Light comes straight down the axis of a small stepper motor and must go back up 9 mm off the axis, into whichever of eight fibres is wanted. A bought prism does the turning; you design what carries it on the shaft.

Heights are from the chassis plate's top.
- Shaft: 5 mm, with a flat 0.5 mm deep along it, ending at 19 mm.
- Housing: 30 mm bore, roof at 29 mm. It goes on after the rotor has been fixed to the shaft.
- Prism: right-angled, mirrored legs of 10 mm, long face 14 mm, 6 mm wide. The long face looks up, close under the roof. Beams are up to 4 mm across.
- A 3 x 2 mm magnet, opposite the prism's outer end, passes a Hall switch at 20 mm height whose tip is 14.5 mm from the axis.

It stops every 45°, 96 times in a minute. The load is only its own inertia. 1,200 a year, one per instrument.

The rotor sets where the beam comes back up, so the prism's place relative to the shaft matters most. I turn and bore it from 6061-T6 in one chucking, mill the prism's seat, and anodise it black to limit stray light.

The seat is a 90° vee, 14 mm wide and 7 mm deep, centred 4.5 mm off the axis. Light enters 4.5 mm to one side of its middle and leaves 4.5 mm to the other, which makes the 9 mm. A 4 mm beam reaches 6.5 mm from the middle, inside the prism's 7 mm. The vee runs right across, so the cutter passes straight through.

The 5.05 mm bore is blind, 17 mm deep, and rests on the shaft's end. That puts the top at 19 - 17 + 26 = 28 mm, 1 mm under the roof, without a gauge.

The head is 26 mm across because the prism's outer corners lie 11.9 mm from the axis. Below it a 14 mm hub gives a set screw 4.5 mm of thread against the shaft's flat.

The model, in build123d:

```python
"""Rotor. Stands on the end of the shaft. The prism in its vee turns the feed beam back up into one channel fibre.

z = 0 is the hub's lower end, 2 mm above the chassis plate's top (DECK)."""

from build123d import *

MAGNET = (3, 2)
DECK = 60
CHASSIS_T = 5
FIBRE_R = 9
ROTOR_D, ROTOR_HUB, ROTOR_H, ROTOR_Z, ROTOR_INDEX, SHAFT_L, PRISM = 26, (14, 14), 26, 62, 18, 24, (14, 6)
CUT, LOW, HIGH = Mode.SUBTRACT, (Align.CENTER, Align.CENTER, Align.MIN), (Align.CENTER, Align.CENTER, Align.MAX)
X = Vector(1, 0, 0)
Z = Vector(0, 0, 1)


def seat(point, out=Z):
    """A place on a face, with its z pointing out of the face."""
    return Plane(origin=point, z_dir=out).location


UNDERSIDE = DECK - CHASSIS_T


def disc(d, z0, z1, points=((0, 0),), mode=Mode.ADD):
    with Locations(*[(x, y, z0) for x, y in points]):
        Cylinder(d / 2, z1 - z0, align=LOW, mode=mode)


def drill(places, d, depth):
    with Locations(*places):
        Cylinder(d / 2, depth, align=HIGH, mode=CUT)


def roof_prism(long=PRISM[1]):
    with BuildPart() as part:
        with BuildSketch(Plane.XZ):
            Polygon((-PRISM[0] / 2, 0), (0, -PRISM[0] / 2), (PRISM[0] / 2, 0), align=None)
        extrude(amount=long / 2, both=True)
    return part.part


with BuildPart() as part:
    disc(ROTOR_HUB[0], 0, ROTOR_HUB[1])
    disc(ROTOR_D, ROTOR_HUB[1], ROTOR_H)
    disc(5.05, 0, UNDERSIDE + SHAFT_L - ROTOR_Z, mode=CUT)
    add(Pos(FIBRE_R / 2, 0, ROTOR_H) * roof_prism(ROTOR_D), mode=CUT)
    drill([seat((-ROTOR_D / 2, 0, ROTOR_INDEX), -X)], MAGNET[0] + 0.1, MAGNET[1] + 0.5)
    drill([seat((ROTOR_HUB[0] / 2, 0, ROTOR_HUB[1] / 2), X)], 3, ROTOR_HUB[0] / 2)

result = part.part
```
